At the tail of a pool robot, one piece has to guard the corner, close the gap above the tub and hold the hood's latch. Measure x rearward from mid-wheelbase and z from the floor. Two upright seats for 3.5 mm tapping screws lie at x = 148.6, y = ±129, z = 124, on side frames whose round rims, 72.5 mm in radius about x = 90, z = 77.5, reach out to y = ±136.5; the tub's edge is at z = 124, with its outer face at x = 151. The hood turns on pins at x = -25, z = 218, and comes down to z = 143; ahead of x = 148.7 its edge rises on an arc of 110 mm radius about x = 90, z = 50. Its hook is 20 mm wide, with its catching face at z = 139.9 and its tip at x = 143; the shank fills x = 145.2 to 147.4, and the hook swings 3.2 mm rearward to let go. A basket 226 mm wide, reaching x = 139.8, lifts out just ahead. The tracks end at x = 167.5 and begin at y = ±137.5. Allow for a 50 N tug on the shut hood, in sun and chlorinated water. Yearly need: 20,000.

The latch and the basket want the same few millimetres. The basket's mouth is cut to x = 140.2, which clears it by 0.4 mm, and the hook's hole starts at x = 145, so the hook catches 2 mm deep. A bar 4.8 mm wide and 2.5 mm thick is left between them. Under 50 N at mid-span of the 23 mm hole, with fixed ends, it sees 50 x 23 / 8 / 5 = 29 MPa, which ASA carries for a tug. The hole runs on to x = 154: the swing takes the hook's back to about x = 151, and the arc of the rising hood carries it some 2.6 mm further before it is out.

ASA also stands the sun, and injection moulding gives the ledge, hole and curved face in one piece; a pin from above forms the hole. The face reaches x = 164.5, 3 mm short of the tracks, so they touch a wall first. Two small raised rests on the ledge carry the shut hood, and a shelf 0.1 mm above the tub's edge limits leakage.

The part in CadQuery (millimetres):

```python
"""Tail bumper. Its ledge has a hole for the hood's latch, and a wide notch on each side."""

import math
import cadquery as cq

DRAFT = 0.6
SIDES = (-1, 1)  # right, left
SCREW_HOLE, SCREW_HEAD = 3.9, 6.6
AXLE_X, AXLE_Z = 90, 77.5
WALL_Y = 125
TUB_WALL = 3.3
TUB_END_Z = 124
TUB_TAIL = -151
SHELL_GAP = 0.2
FRAME_R = 72.5
FRAME_Y = 136.5
BUMPER_SCREW_Y, BUMPER_WALL, BUMPER_BACK, BUMPER_SEAT_THICK = 129, 2.5, 134, 2.2
BUMPER_SEATS, SEAT_HALF, SEAT_Y = (148.6, 124), 3.3, 132.6  # on the side frames
BANDS = {118: (160, 560, 28), 122: (164.5, 560, 28), 137: (162, 560, 28), 144: (155, 600, 24)}
BROWS = {117: (161.5, 1150, 4), 123: (164, 900, 5), 128: (161.5, 850, 6), 134: (154, 850, 6), 140: (143, 850, 4)}
SHELL_WALL, SKIRT_Y, SKIRT_Z, ARCH_Z, ARCH_R = 3, 148.5, 143, 160, 110
SHELL_ROWS = {136: (162, 5, 1100, 171.5, 450, -157.5, 700, 54, 26),
              180: (146.5, 5, 780, 165, 440, -138.5, 650, 47, 32),
              238: (120.5, 5, 450, 136, 400, -114, 550, 48, 40)}
HOOK_HALF = 10
LATCH_LEDGE, LATCH_HOLE_LONG = 145, 9  # the hook catches 2 deep under the ledge, and swings 3.2
CHEEK_Y = (WALL_Y - TUB_WALL, WALL_Y - 0.8)


def lean(depth, draft=DRAFT):
    """How far a drafted wall moves over that depth."""
    return abs(depth) * math.tan(math.radians(draft))


def slab(x0, x1, y0, y1, z0, z1, r=0, draft=DRAFT):
    """A block with that plan at z0, narrowing toward z1."""
    length, width = abs(x1 - x0), abs(y1 - y0)
    if draft < 0:  # drawn from its wide end
        grow = lean(z1 - z0, -draft)
        length, width = length + 2 * grow, width + 2 * grow
        r = r + grow if r else 0
        z0, z1, draft = z1, z0, -draft
    plan = cq.Sketch().rect(length, width)
    if r:
        plan = plan.vertices().fillet(r)
    return (cq.Workplane("XY", origin=((x0 + x1) / 2, (y0 + y1) / 2, z0))
            .placeSketch(plan).extrude(z1 - z0, taper=draft))


def outward(body):
    """Turns a body's z to +x, and its x to -z."""
    return body.rotate((0, 0, 0), (0, 1, 0), 90)


def block(x0, x1, y0, y1, z0, z1):
    return cq.Workplane("XY", origin=(x0, y0, z0)).box(x1 - x0, y1 - y0, z1 - z0, centered=False)


def both_sides(body):
    return body.mirror("XZ", union=True)


def barrel(r, x, z):
    """A cylinder that lies across the car."""
    return cq.Workplane("XZ", origin=(x, 200, z)).circle(r).extrude(400)


def through(plans, ruled=False):
    """A body through those plans, given by their heights."""
    wires = [plan.moved(cq.Location((0, 0, z))).faces().val().outerWire() for z, plan in plans.items()]
    return cq.Workplane(obj=cq.Solid.makeLoft(wires, ruled))


def oval(line, grow=0):
    """A plan of four long arcs with round corners."""
    half, widest, side_r, nose, nose_r, tail, tail_r, front, back = line
    plan = cq.Sketch().push([cq.Location((nose - nose_r, 0, 0), (0, 0, 1), 180)]).circle(nose_r + grow)
    plan = plan.reset().push([(tail + tail_r, 0)]).circle(tail_r + grow, mode="i")
    for side in SIDES:
        place = cq.Location((widest, side * (half - side_r), 0), (0, 0, 1), -90 * side)
        plan = plan.reset().push([place]).circle(side_r + grow, mode="i")
    plan = plan.reset().vertices(">X").fillet(front + grow)
    return plan.reset().vertices("<X").fillet(back + grow).reset()


def shell_room(more=0):
    """What the shell leaves free for the fenders and the bumpers' rims."""
    inset = SHELL_WALL + SHELL_GAP + more
    return (through({z: oval(row, -inset) for z, row in SHELL_ROWS.items()})
            .intersect(slab(-200, 200, inset - SKIRT_Y, SKIRT_Y - inset, 130, 245, draft=1)))


def bumper_plan(reach, bow, corner, half, inset):
    back, front = half - inset + lean(BUMPER_BACK - 90, 1), half - inset - lean(200 - BUMPER_BACK, 1)
    return (cq.Sketch()
            .push([cq.Location((reach - bow, 0, 0), (0, 0, 1), 180)]).circle(bow)
            .reset()
            .polygon([(90, -back), (200, -front), (200, front), (90, back), (90, -back)], mode="i")
            .reset()
            .vertices(">X").fillet(corner - inset)
            .reset())


def bumper_loft(rows, half, inset, ruled):
    """A body through those rows; with an inset it is the room inside, and runs out below."""
    levels = list(rows)
    near = zip(levels[:1] + levels[:-1], levels[1:] + levels[-1:])
    walls = [inset * math.hypot(1, (rows[a][0] - rows[b][0]) / (a - b)) for a, b in near]
    plans = {}
    for z, wall in zip(levels, walls):
        reach, bow, corner = rows[z]
        height = z - (0.1 * inset if z == levels[0] else 0)
        plans[height] = bumper_plan(reach - wall, bow, corner, half, inset)
    return through(plans, ruled)


def bumper_body(inset=0):
    """A band that sweeps round under the shell's edge, on a brow that rolls over the side frames and tucks under. +x is outward."""
    return (bumper_loft(BANDS, FRAME_Y + 0.6, inset, True)
            .union(bumper_loft(BROWS, FRAME_Y, inset, False))
            .intersect(outward(slab(inset - SKIRT_Z, -80, -150, 150, BUMPER_BACK - inset, 200))))


def bumper_mouth():
    """The end of the tub's opening, through which the basket lifts."""
    return slab(100, 140.2, -117, 117, 136, 160, r=16, draft=0)


def screw_cones(d, x0, x1, draft):
    """A round post or hole at each screw, d across at x0 and narrower toward x1, measured from under the head."""
    x, z = BUMPER_SEATS
    cones = [cq.Solid.makeCone(d / 2, d / 2 - lean(x1 - x0, draft), x1 - x0,
                               cq.Vector(x + BUMPER_SEAT_THICK + x0, s * BUMPER_SCREW_Y, z), cq.Vector(1, 0, 0))
             for s in SIDES]
    return cq.Workplane(obj=cq.Compound.makeCompound(cones))


def over_bumper(more=0):
    """The shell's room over the tail bumper, as the bumper sees it."""
    return (shell_room(more).rotate((0, 0, 0), (0, 0, 1), 180)
            .intersect(block(BUMPER_BACK, 180, -160, 160, SKIRT_Z - 1.5, 170)))


def under_arch(lift, y):
    """What lies under the shell's arch, raised by lift, and to the left of y."""
    side = (cq.Workplane("XY", origin=(0, 0, 130))
            .polyline([(120, y - lean(BUMPER_BACK - 120)), (180, y + lean(180 - BUMPER_BACK)), (180, 170), (120, 170)])
            .close().extrude(50))
    return barrel(ARCH_R + lift, AXLE_X, ARCH_Z - ARCH_R).intersect(side)


def over_ledge(floor):
    return (cq.Workplane("XZ")
            .polyline([(120, floor), (180, floor + lean(60)), (180, 180), (120, 180)])
            .close().extrude(-170))


def bumper_rib(x, y0, y1, z0, z1):
    """A rib of that section at its free edge x, which thickens toward the bumper's face."""
    return outward(slab(-z0, -z1, y0, y1, x, 190, draft=-DRAFT))


def bumper():
    """With the tub and the fenders it shuts the pump's chamber, so that the water must come through the basket."""
    inner, outer = CHEEK_Y
    guard = bumper_body()

    # Rims inside the hood's corners
    rim = (under_arch(2, 84).intersect(over_bumper())
           .cut(under_arch(9, outer).intersect(over_ledge(SKIRT_Z - 3))))
    guard = guard.union(both_sides(rim))

    # The hollows under the ends of the fenders and behind the corners' rims
    ledge_room = over_ledge(SKIRT_Z - 0.9)
    fender_room = under_arch(9, outer).intersect(ledge_room)
    rim_room = under_arch(3, 80).cut(under_arch(9, inner)).intersect(over_bumper(2.2)).intersect(ledge_room)
    guard = (guard.cut(bumper_body(BUMPER_WALL)).cut(bumper_mouth())
             .cut(both_sides(fender_room)).cut(both_sides(rim_room)))

    # A shelf on the tub's edge, a cheek on each of its side walls, ribs under the ledge, and bosses for the screws
    shelf = bumper_rib(-TUB_TAIL - TUB_WALL, -inner - 1, inner + 1, TUB_END_Z + 0.1, TUB_END_Z + 2)
    cheeks = both_sides(bumper_rib(BUMPER_BACK, inner, outer - 0.4, TUB_END_Z + 0.4, SKIRT_Z))
    ribs = both_sides(bumper_rib(144, 105.2, 106.8, TUB_END_Z + 0.6, SKIRT_Z))
    bosses = screw_cones(11.4, -BUMPER_SEAT_THICK, 20, -2)
    within = bumper_body(BUMPER_WALL / 2)
    for wall in (shelf, cheeks, ribs, bosses):
        guard = guard.union(wall.intersect(within))

    # The room of the side frames, and of their seats
    x, z = BUMPER_SEATS
    seat = outward(slab(-z - SEAT_HALF - 0.7, -70, WALL_Y - 0.8, SEAT_Y + 0.7, 130, x))
    guard = guard.cut(barrel(FRAME_R + 0.4, AXLE_X, AXLE_Z)).cut(both_sides(seat))

    # The heads lie sunk in the brow
    holes = (cq.Workplane("YZ", origin=(x + BUMPER_SEAT_THICK - 3, 0, z))
             .pushPoints([(s * BUMPER_SCREW_Y, 0) for s in SIDES])
             .circle(SCREW_HOLE / 2).extrude(4))
    return guard.cut(screw_cones(SCREW_HEAD + 0.8, 0, 20, -2)).cut(holes)


def latch_hole():
    """The latch's hook goes through it, and catches under its inner edge."""
    return slab(LATCH_LEDGE, LATCH_LEDGE + LATCH_HOLE_LONG, -HOOK_HALF - 1.5, HOOK_HALF + 1.5,
                SKIRT_Z - BUMPER_WALL - 0.6, SKIRT_Z + 1, r=1, draft=-1)


def ledge_notches():
    return both_sides(cq.Workplane("XY", origin=(0, 0, 136))
                      .polyline([(138, 36), (144, 39), (144, 81), (138, 84)]).close().extrude(9))


guard = bumper().cut(latch_hole()).cut(ledge_notches())
guard = guard.union(both_sides(block(146, 153, 60, 66, SKIRT_Z - 1, SKIRT_Z)))  # the hood rests on these

result = guard
```
